Design the single-start, right-hand worm that drives a 50-tooth bronze wheel of module 0.9 at 30 mm centre distance. The wheel's gaps suit a thread with 20° flanks, 1.27 mm wide at a worm radius of 8.175 mm, and 0.16 mm of play is wanted; the teeth overlap the worm for 9 mm each side of the wheel's axis. From that axis, a 20 x 37 x 9 mm bearing starts 26 mm toward the motor and a 12 x 32 x 10 mm one 23 mm to the rear. A seal runs on 20 mm diameter from 40 to 47 mm. The motor's 11 mm shaft, with a 4 mm key, reaches in to 32 mm; the motor face is at 55 mm. It carries 0.61 Nm at 1,400 rpm and 760 N of thrust either way, in oil. The works makes 50,000 a year and cannot grind threads.

The thread slides under load all its life, so it must be hard, yet it can't be ground after hardening. I turn it from 31CrMoV9 bar and nitride it: with no quench it keeps its shape, and polishing finishes it. Only the bearing and seal seats are ground, with run-outs 2 mm wide at their shoulders.

The thread is 1.11 mm thick at 8.175 mm radius, which leaves the play asked for. It is full for 10 mm each side, a little beyond the wheel's teeth, on a 14.1 mm core.

The motor shaft enters a blind socket of 11.02 mm, a sliding fit that passes no thrust to the motor. Its keyway leaves 2.4 mm of steel under the 20 mm seat. A wider relief at the bottom takes the slotting tool's chips. At 15 mm diameter it would fall 0.08 mm short of the keyway's corners in radius, and chips would hang on there. So it is 15.5 mm, which clears the corners by 0.17 mm and leaves 2.25 mm of steel round it. Collars of 23 and 16 mm pass the thrust to the bearings.

The part in build123d (millimetres):

```python
"""Worm."""

from math import pi, radians, tan
from build123d import *

CENTRES = 30
EDGE = 0.5
MODULE = 0.9
TEETH = 50
SHIFT = -0.75
PRESSURE = 20
LEAD, TOOTH_H = pi * MODULE, 2.25 * MODULE
WHEEL_R = MODULE * TEETH / 2
WORM_R = CENTRES - WHEEL_R - SHIFT * MODULE
WORM_TIP_R = WORM_R + MODULE
THINNING = 0.3  # comes off the steel thread and goes to the bronze teeth
THREAD_ROOT_W = 0.6 + THINNING
FRONT_D = 20
REAR_D = 12
REAR_W = 10
FRONT_AT = 26
REAR_AT = 23
BEARING_GRIP = 0.01
UNDERCUT_W, UNDERCUT_DEEP = 2, 0.2  # run-outs for grinding
LEAD_IN, LEAD_IN_R = 0.7, 0.4  # 30 degree lead-in on the nose, for the bearing and seal
WORM_NOSE = 50.5
SOCKET_D, SOCKET_KEY_W, SOCKET_KEY_H = 11.02, 4, 1.8  # F7 for an IEC 63 shaft, DIN 6885
SOCKET_END, RELIEF_D, RELIEF_W = 31, 15.5, 3  # the relief clears the keyway's corners
THREAD_END, THREAD_SLOPE, THREAD_TURNS, SHANK_D, COLLAR_W = 10, 4, 12, 13, 1.5
FRONT_COLLAR_D, REAR_COLLAR_D, CENTRE_D = 23, 16, 4
WORM_TAIL = REAR_AT + REAR_W + 0.5
UP = (Align.CENTER, Align.CENTER, Align.MIN)


def slope(angle):
    return tan(radians(angle))


def turned(*outline):
    """An outline of (radius, height) revolved about Z; a third number rounds that corner."""
    with BuildPart() as body:
        with BuildSketch(Plane.XZ) as section:
            Polygon(*[p[:2] for p in outline], align=None)
            for r, z, radius in (p for p in outline if len(p) == 3):
                fillet(section.vertices().sort_by_distance((r, z, 0))[0], radius)
        revolve(axis=Axis.Z)
    return body.part


def undercut(r, shoulder, stock):
    """The run-out for the grinding wheel where a journal meets its shoulder"""
    floor = r - stock - UNDERCUT_DEEP
    return [(r, shoulder + UNDERCUT_W), (floor, shoulder + UNDERCUT_W / 2), (floor, shoulder)]


def worm_outline(stock=0):
    """Tail and nose halves of the shaft, each from its end to the large collar; `stock` is left for grinding."""
    rear, front, shank = (REAR_D + BEARING_GRIP) / 2 + stock, (FRONT_D + BEARING_GRIP) / 2 + stock, SHANK_D / 2
    run_out = THREAD_END + THREAD_SLOPE
    tail = [(rear - EDGE - stock, -WORM_TAIL), (rear, EDGE + stock - WORM_TAIL), *[(r, -z) for r, z in undercut(rear, REAR_AT, stock)],
            (REAR_COLLAR_D / 2, -REAR_AT), (REAR_COLLAR_D / 2, COLLAR_W - REAR_AT), (shank, COLLAR_W + 3 - REAR_AT),
            (shank, -run_out), (WORM_TIP_R, -THREAD_END), (WORM_TIP_R, THREAD_END), (shank, run_out),
            (shank, FRONT_AT - COLLAR_W - 5), (FRONT_COLLAR_D / 2, FRONT_AT - COLLAR_W)]
    nose = [(front - LEAD_IN_R, WORM_NOSE), (front, WORM_NOSE - LEAD_IN), *undercut(front, FRONT_AT, stock),
            (FRONT_COLLAR_D / 2, FRONT_AT)]
    return tail, nose


tail, nose = worm_outline()
root, socket = WORM_TIP_R - TOOTH_H, SOCKET_D / 2
with BuildPart() as groove:
    with BuildLine():
        Helix(LEAD, LEAD, WORM_R)
    with BuildSketch(Plane.XZ):
        h, w = TOOTH_H + 0.2, THREAD_ROOT_W / 2
        top = w + h * slope(PRESSURE)
        Polygon((root, w), (root, -w), (root + h, -top), (root + h, top), align=None)
    sweep(is_frenet=True)
with BuildPart() as worm:
    add(turned((0, CENTRE_D / 2 / slope(30) - WORM_TAIL), (CENTRE_D / 2, -WORM_TAIL), *tail, *reversed(nose),
               (socket + EDGE, WORM_NOSE), (socket, WORM_NOSE - EDGE), (socket, SOCKET_END), (0, SOCKET_END)))
    # Keyway, with a relief for the slotting tool's chips
    with Locations((0, 0, SOCKET_END)):
        Cylinder(RELIEF_D / 2, RELIEF_W, align=UP, mode=Mode.SUBTRACT)
        Box(socket + SOCKET_KEY_H, SOCKET_KEY_W, WORM_NOSE, align=(Align.MIN, Align.CENTER, Align.MIN), mode=Mode.SUBTRACT)
    for turn in range(-THREAD_TURNS // 2, THREAD_TURNS // 2):
        with Locations((0, 0, turn * LEAD)):
            add(groove.part, mode=Mode.SUBTRACT)

result = worm.part
```
